Design the flange that carries a joint's torque from its drive to the thigh, and lets strain gauges measure it. Distances run from the output hub's face toward the wearer; angles run from the middle of your part's own end stop.

- Hub: eight M5 threads on a 40 circle, first at 22.5 degrees.
- Bearing ring: bore 50, clamped through a shim whose face is at 1.7.
- Seal: 55 lip, from 2 to 7.
- Thigh plate: face at 15; 80 mm register, floor at 16.5; ten M4 screws on a 72.5 circle, first at 18 degrees; a 4 mm dowel at radius 45, at 0 degrees.
- Drive's link: face at 7, all round the seal.
- Stop blocks: from 7 to 14, inner radius 40.5 with 1.2 mm chamfers at the corners, inside a 102.2 guard ring. They stand 165 degrees apart for 142 of travel at hips, 135 for 112 at knees.

Peak torque is 135 N m either way, also against a stop. Sideways bending is still to be measured. 160 a year.

All the torque should cross a few short, evenly strained bridges. Four windows between radius 27.7 and 32.3 leave four spokes, 8.3 mm wide and 7 thick. At 135 N m each carries 135 / 0.030 / 4 = 1.1 kN. A spoke is shorter than it is wide, so it works mainly in shear: 1125 / (8.3 x 7) = 19 MPa on average, and up to 1.5 times that, 29 MPa, in its middle. That is some 360 to 540 microstrain in aluminium, at 45 degrees to the spoke, and the gauges' grids must lie that way. It is a clear signal with a wide margin in 7075. The sideways bending needs a test.

The stops fix the lug: 165 - 142 = 23 degrees wide. It reaches radius 50, inside the guard ring, and takes about 3 kN. An end mill can't cut a sharp root, so both corners have a radius of 1.5 mm. It runs out at 41.5 from the axis, and the stop blocks' chamfers clear it, as they reach to 40.5 + 1.2 = 41.7. It stands 0.3 mm clear of the thigh plate, so that only the rim bears. The rim enters the register by 1.5 mm.

On the drive side, a 50 mm pilot enters the bearing, its shoulder clamps the ring, and the 55 mm step runs in the seal. These round seats are turned; lug, windows and counterbores are milled afterwards.

The model, in build123d:

```python
"""Torque flange. All of the joint's torque passes through its four gauged spokes; its lug, at +x, meets the stop blocks. The output hub's face is at z = 8, and the wearer is toward -z."""

import math
from build123d import *

EDGE = 0.3
PLAY = 0.01  # off the radius of a pilot
CLEAR = {2.5: 2.9, 3: 3.4, 4: 4.5, 5: 5.5, 6: 6.6}  # clearance holes
SINK = {3: (6.2, 3.2), 4: (7.5, 4.2), 5: (9, 5.2), 6: (10.5, 6.2)}  # counterbores: diameter, depth
LINK_Z = 1
EYE_T = 7
EYE_Z = LINK_Z + EYE_T
ROLLER_D = 50
ROLLER_Z = 6.5
ROLLER_SHIM = 0.2
ROLLER_FLOOR = ROLLER_Z - ROLLER_SHIM
SEAL_D = 55
HUB_PCD = 40
HUB_SCREWS = 8
HUB_SEAT = 1
FLANGE_OD = 80
FLANGE_T = 7
FLANGE_PILOT = 1.5
FLANGE_BORE = 22
RIM_PCD = 72.5
RIM_SCREWS = 10
SPOKES, SPOKE_W, RIM_D = 4, 8, 65
LUG_R = 50
LUG_ANGLE = 23
LUG_RELIEF = 0.3
LUG_ROOT = 1.5  # left by the end mill; the stop blocks' chamfers clear it
CLOCK_PIN = 4
CLOCK_R = 45


def polar(r, degrees):
    return r * math.cos(math.radians(degrees)), r * math.sin(math.radians(degrees))


def broken(points):
    """A lathe profile (r, z); a third number chamfers that corner."""
    out = []
    for a, b, c in zip(points[-1:] + points[:-1], points, points[1:] + points[:1]):
        here = Vector(*b[:2])
        out += [tuple(here + (Vector(*to[:2]) - here).normalized() * b[2])[:2] for to in (a, c)] if len(b) > 2 else [b]
    return out


def profile(points):
    with BuildSketch(Plane.XZ) as sketch:
        with BuildLine():
            Polyline(*broken(points), close=True)
        make_face()
    return sketch.sketch


def sector(inner, outer, angle):
    """A piece of a ring, centred on +x."""
    with BuildSketch() as sketch:
        Polygon((0, 0), polar(2 * outer, -angle / 2), polar(2 * outer, angle / 2), align=None)
        Circle(outer, mode=Mode.INTERSECT)
        Circle(inner, mode=Mode.SUBTRACT)
    return sketch.sketch


def facing(z, way=1):
    """The plane at a height, seen from above (1) or below (-1); x stays x."""
    return Plane((0, 0, z), x_dir=(1, 0, 0), z_dir=(0, 0, way))


TORQUE_FLANGE = [(FLANGE_BORE / 2, -FLANGE_T), (RIM_D / 2, -FLANGE_T), (RIM_D / 2, -FLANGE_T - FLANGE_PILOT), (FLANGE_OD / 2 - PLAY, -FLANGE_T - FLANGE_PILOT, EDGE),
                 (FLANGE_OD / 2 - PLAY, LUG_RELIEF - FLANGE_T), (LUG_R, LUG_RELIEF - FLANGE_T), (LUG_R, 0), (SEAL_D / 2, 0), (SEAL_D / 2, ROLLER_FLOOR, EDGE), (ROLLER_D / 2 - PLAY, ROLLER_FLOOR),
                 (ROLLER_D / 2 - PLAY, EYE_Z, EDGE), (FLANGE_BORE / 2, EYE_Z)]
HUB_START = 180 / HUB_SCREWS
RIM_START = 180 / RIM_SCREWS

with BuildPart() as part:
    revolve(profile(TORQUE_FLANGE), Axis.Z)
    with BuildSketch() as cut:
        Circle(LUG_R + 1)
        Circle(FLANGE_OD / 2 - PLAY, mode=Mode.SUBTRACT)
        add(sector(RIM_D / 2, LUG_R + 1, LUG_ANGLE), mode=Mode.SUBTRACT)
        fillet([v for v in cut.vertices() if math.hypot(v.X, v.Y) < LUG_R], LUG_ROOT)
        half = 180 / SPOKES - math.degrees((SPOKE_W + (RIM_D - SEAL_D) / 2) / ((RIM_D + SEAL_D) / 2))
        with PolarLocations(0, SPOKES):
            SlotArc(Edge.make_circle((RIM_D + SEAL_D) / 4, start_angle=-half, end_angle=half), (RIM_D - SEAL_D) / 2 - 0.4)
    extrude(amount=-FLANGE_T, mode=Mode.SUBTRACT)
    with Locations(facing(-FLANGE_T, -1)), PolarLocations(HUB_PCD / 2, HUB_SCREWS, HUB_START):
        CounterBoreHole(CLEAR[5] / 2, SINK[5][0] / 2, FLANGE_T + HUB_SEAT)
    with PolarLocations(RIM_PCD / 2, RIM_SCREWS, RIM_START):
        Hole(4 / 2)
    with Locations((CLOCK_R, 0)):
        Hole(CLOCK_PIN / 2 + 0.05)

result = part.part
```
